The upper bodywork of a two-armed outdoor robot covers the deck that its arms stand on; 60 a year. The datum is the deck's top face, midway between the upright arm axes at x = ±282, with y to the back. The deck is 536 × 360 mm and 20 mm thick, with a 140 mm wide lobe under each arm out to x = ±352, and the hood must go on over it. Four M6 pillars end at z = 60, at x = ±99.5, y = -135 and 174. Each arm's foot is 140 mm across, and the arm's turning cover begins at z = 104, with a 5 mm lid to fit beneath it. The arm's first joint already stands on the foot when the hood goes on: it is 148 mm across, and its neck reaches 96 mm inward and 84 mm forward of the axis. A sill plate at z = -85 closes the underside. A 5 mm top cover, screwed to the pillars through the roof, closes the top, and a trim band is screwed to the front. The lower bodywork is plastic and moves with warmth. Four 22 mm push buttons face the back. Their terminals, and lifting eyes at x = ±99.5, y = -58, must stay within reach.

The hood has to cover a wide deck and still leave a small, steady gap under the arms. I hang it from the four pillars, so that the moving bodywork below can't push it into them. The towers round the arms end at z = 93; with the lid on, 6 mm remain to the turning cover. A rotomoulding needs that much: a warp of 1% lifts a tower's outer edge, 266 mm from the pillars, by 2.7 mm, and a roof wall 1 mm too thick lifts it by 1 mm more, 3.7 mm in all. With towers 3 mm higher, only 3 mm would remain, and the lid could touch the cover.

It is one hollow HDPE rotomoulding, 732 × 392 × 178 mm, with both towers moulded in. The process needs only a simple mould at 60 a year, and asks for an even wall, here 5 mm, and round edges, here 8 mm.

Openings are routed afterwards. The one in the floor follows the deck's outline with 7 mm to spare, so the hood drops over it. The arm's first joint, which is wider than the deck's lobe, has 3 mm on each side there. With 5 mm round the deck it would have only 1 mm, which a cold or uneven moulding uses up. Each tower is open over 177 × 184 mm, so that the hood passes over the arm's first joint and its neck, with 3 mm to spare at the tightest place. A 280 mm wide opening in the roof reaches the lifting eyes and the buttons' terminals. Sixteen holes take brass inserts, because threads in polyethylene don't last.

The model, in FreeCAD:

```python
"""Hood. Stands on the deck's pillars, so that the lower bodywork's shrinkage and warmth don't reach the gaps under the arms.
The brief's datum lies at (0, -70, 985) here; the axes point the same way."""

import math
import FreeCAD as App
import Part
from FreeCAD import Vector

CLEARANCE = {3: 3.4, 4: 4.5, 5: 5.5, 6: 6.6, 8: 9}
INSERT_D = 5
BASE_X = 282
BASE_Y = -70
LEAD_IN = 0.5
FRONT, BACK = -270, 130
BODY_WALL = 5
BODY_EDGE = 8
HOOD_HALF, HOOD_FRONT_HALF, HOOD_INSET, HOOD_SWEEP, HOOD_FLOOR, HOOD_BROW, HOOD_TOP, HOOD_SLOPE = 366, 339, 4, 75, 900, 998, 1055, 45
TOP_T = 5
TOP_RUN = 28
TOWER_SEAM = (980, 1.2, 0.6)
ROOF = HOOD_TOP - TOP_T
ROOF_OPENING = ((140, -170, 12), (140, 70, 12), (30, 70, 8), (30, 107, 8))
PILLAR_YS = (-205, 104)
TOWER_IN = 166
TOWER_CHAMFER = 26
TOWER_TOP = 1078  # leaves 6 mm between the lid and the arm's turning cover, for warp and an uneven wall
TOWER_OPENING, LID_SCREWS = (-100, 77, 92), ((-60, 160), (30, 160))  # x from and to, and half length; the lid's screws; all from the arm's upright axis
HOOD_SCREWS = (322, 125)  # x, and y from the middle
BAND_HALF = 333
BAND_SCREWS = ((-115, 955), (115, 955), (-285, 918), (285, 918))  # x and z of the front trim band's screws
BUTTONS, BUTTON_Z, BUTTON_D = {"Reset button": -140, "Stop button": -50, "Power button": 50, "Release button": 140}, 1015, 22  # on the hood's back
CELL = 30
POST_X = 235
POST_YS = (-235, 95)
DECK_LOBE = 70
DECK_RIB = 12
DECK_PASS = 7  # round the deck; the arm's first joint is wider than the lobe and has 3 mm
DECK_CELL = (2 * (POST_X - CELL) - DECK_RIB) / 4, (POST_YS[1] - POST_YS[0] + CELL - DECK_RIB) / 3  # from rib to rib
Y = Vector(0, 1, 0)
Z = Vector(0, 0, 1)


def sin(angle):
    return math.sin(math.radians(angle))


def tan(angle):
    return math.tan(math.radians(angle))


def grid(xs, ys):
    return [(x, y) for x in xs for y in ys]


def both(value):
    return -value, value


def outline(points, z):
    """A closed outline of straight lines; a third number rounds that corner."""
    corners = [Vector(p[0], p[1], z) for p in points]
    starts, ends, arcs = [], [], []
    for i, p in enumerate(corners):
        if len(points[i]) > 2:
            radius = points[i][2]
            a = (corners[i - 1] - p).normalize()
            b = (corners[(i + 1) % len(corners)] - p).normalize()
            half = a.getAngle(b) / 2
            run = radius / math.tan(half)
            start, end = p + a * run, p + b * run
            middle = p + (a + b).normalize() * (radius / math.sin(half) - radius)
            arcs.append(Part.Arc(start, middle, end).toShape())
        else:
            start = end = p
            arcs.append(None)
        starts.append(start)
        ends.append(end)
    edges = []
    for i, arc in enumerate(arcs):
        edges.append(Part.LineSegment(ends[i - 1], starts[i]).toShape())
        if arc:
            edges.append(arc)
    return Part.Face(Part.Wire(edges))


def block(x, y, z):
    """A box between the given ends."""
    return Part.makeBox(abs(x[1] - x[0]), abs(y[1] - y[0]), abs(z[1] - z[0]), Vector(min(x), min(y), min(z)))


def hole(at, way, d):
    return Part.makeCylinder(d / 2, BODY_WALL + 0.5, Vector(*at), way)


MIDDLE = (FRONT + BACK) / 2


def inset(points, by):
    """The polygon whose sides lie so far inside this one's; the points run anticlockwise."""
    corners = [Vector(p[0], p[1], 0) for p in points]
    moved = []
    for before, p, after in zip(corners[-1:] + corners, corners, corners[1:] + corners[:1]):
        a = Z.cross((p - before).normalize())
        b = Z.cross((after - p).normalize())
        q = p + (a + b) * (by / (1 + a.dot(b)))
        moved.append((q.x, q.y))
    return moved


def mirrored(half):
    return half + [(-p[0], *p[1:]) for p in half[::-1]]


def prism(points, start, end):
    return outline(points, start).extrude(Vector(0, 0, end - start))


def moulded(sharp):
    """Outside and inside of a rotomoulding."""
    outside = sharp.makeFillet(BODY_EDGE, sharp.Edges).Solids[0]
    return outside, outside.makeOffsetShape(-BODY_WALL, 0.0001, True)


def insert_hole(at, way):
    return hole(at, way, INSERT_D)


def hood_plan():
    front, back = FRONT + HOOD_INSET, BACK - HOOD_INSET
    return mirrored([(HOOD_FRONT_HALF, front), (HOOD_HALF, front + HOOD_SWEEP), (HOOD_HALF, back - HOOD_SWEEP), (HOOD_FRONT_HALF, back)])


def tower_plan():
    front, back = FRONT + HOOD_INSET, BACK - HOOD_INSET
    return [(TOWER_IN, front + HOOD_SLOPE), (TOWER_IN + TOWER_CHAMFER, front), *hood_plan()[:4], (TOWER_IN + TOWER_CHAMFER, back), (TOWER_IN, back - HOOD_SLOPE)]


def hood_skins():
    front, back, lean = FRONT + HOOD_INSET, BACK - HOOD_INSET, math.degrees(math.atan2(TOP_RUN, HOOD_TOP - HOOD_BROW))
    brow, (seam, wide, deep) = HOOD_BROW - (TOP_T + LEAD_IN) / sin(lean), TOWER_SEAM
    profile = [(front, HOOD_FLOOR), (front, brow), (front + (ROOF - brow) * tan(lean), ROOF), (back, ROOF), (back, HOOD_FLOOR)]
    side_wire = Part.makePolygon([Vector(-TOWER_IN - 60, y, z) for y, z in profile + profile[:1]])
    body = Part.Face(side_wire).extrude(Vector(2 * (TOWER_IN + 60), 0, 0))
    towers = [prism([(side * x, y) for x, y in tower_plan()], HOOD_FLOOR, TOWER_TOP) for side in both(1)]
    outside, inside = moulded(body.multiFuse(towers).removeSplitter().Solids[0])
    # the towers are moulded with the hood and a groove marks their seam
    core = prism([(*p, BODY_EDGE - deep) for p in inset(hood_plan(), deep)], HOOD_FLOOR, ROOF)
    seams = [block((side * (BAND_HALF - 4), side * 400), both(400), (seam, seam + wide)).cut(core) for side in both(1)]
    return outside.cut(seams), inside


def tower_opening(side):
    x0, x1, half = TOWER_OPENING
    return [(side * (BASE_X + x), BASE_Y + y, 20) for x, y in ((x0, -half), (x1, -half), (x1, half), (x0, half))]


def deck_outline(extra=0, corner=8):
    x, y, lobe, tip = POST_X + CELL + 3 + extra, (POST_YS[1] - POST_YS[0] + CELL) / 2 + extra, DECK_LOBE + extra, BASE_X + DECK_LOBE + extra
    return mirrored([(x, MIDDLE - y, corner), (x, MIDDLE - lobe, 12), (tip, MIDDLE - lobe, 40), (tip, MIDDLE + lobe, 40), (x, MIDDLE + lobe, 12), (x, MIDDLE + y, corner)])


def lid_screws():
    return [(side * (BASE_X + x), BASE_Y + end * y) for side in both(1) for end in both(1) for x, y in LID_SCREWS]


def hood_screws():
    return [(x, MIDDLE + y) for x, y in grid(both(HOOD_SCREWS[0]), both(HOOD_SCREWS[1]))]


def hood_inserts():
    return ([insert_hole((x, FRONT + HOOD_INSET, z), Y) for x, z in BAND_SCREWS] + [insert_hole((x, y, TOWER_TOP), -Z) for x, y in lid_screws()]
            + [insert_hole((x, y, HOOD_FLOOR), Z) for x, y in hood_screws()])


def hood_pillars():
    return grid(both(DECK_CELL[0]), PILLAR_YS)


def hood_holes():
    return (hood_inserts() + [hole((x, y, ROOF), -Z, CLEARANCE[6]) for x, y in hood_pillars()]
            + [hole((x, BACK - HOOD_INSET, BUTTON_Z), -Y, BUTTON_D + 0.5) for x in BUTTONS.values()])


outside, inside = hood_skins()
hood = outside.cut(inside)
openings = [prism(deck_outline(DECK_PASS), HOOD_FLOOR, HOOD_FLOOR + BODY_WALL + 0.5)]
openings += [prism(tower_opening(side), TOWER_TOP - BODY_WALL - 0.5, TOWER_TOP) for side in both(1)]
openings.append(prism(mirrored(list(ROOF_OPENING)), ROOF - BODY_WALL - 0.5, ROOF))
hood = hood.cut(openings + hood_holes())

result = hood
Part.show(result)
```
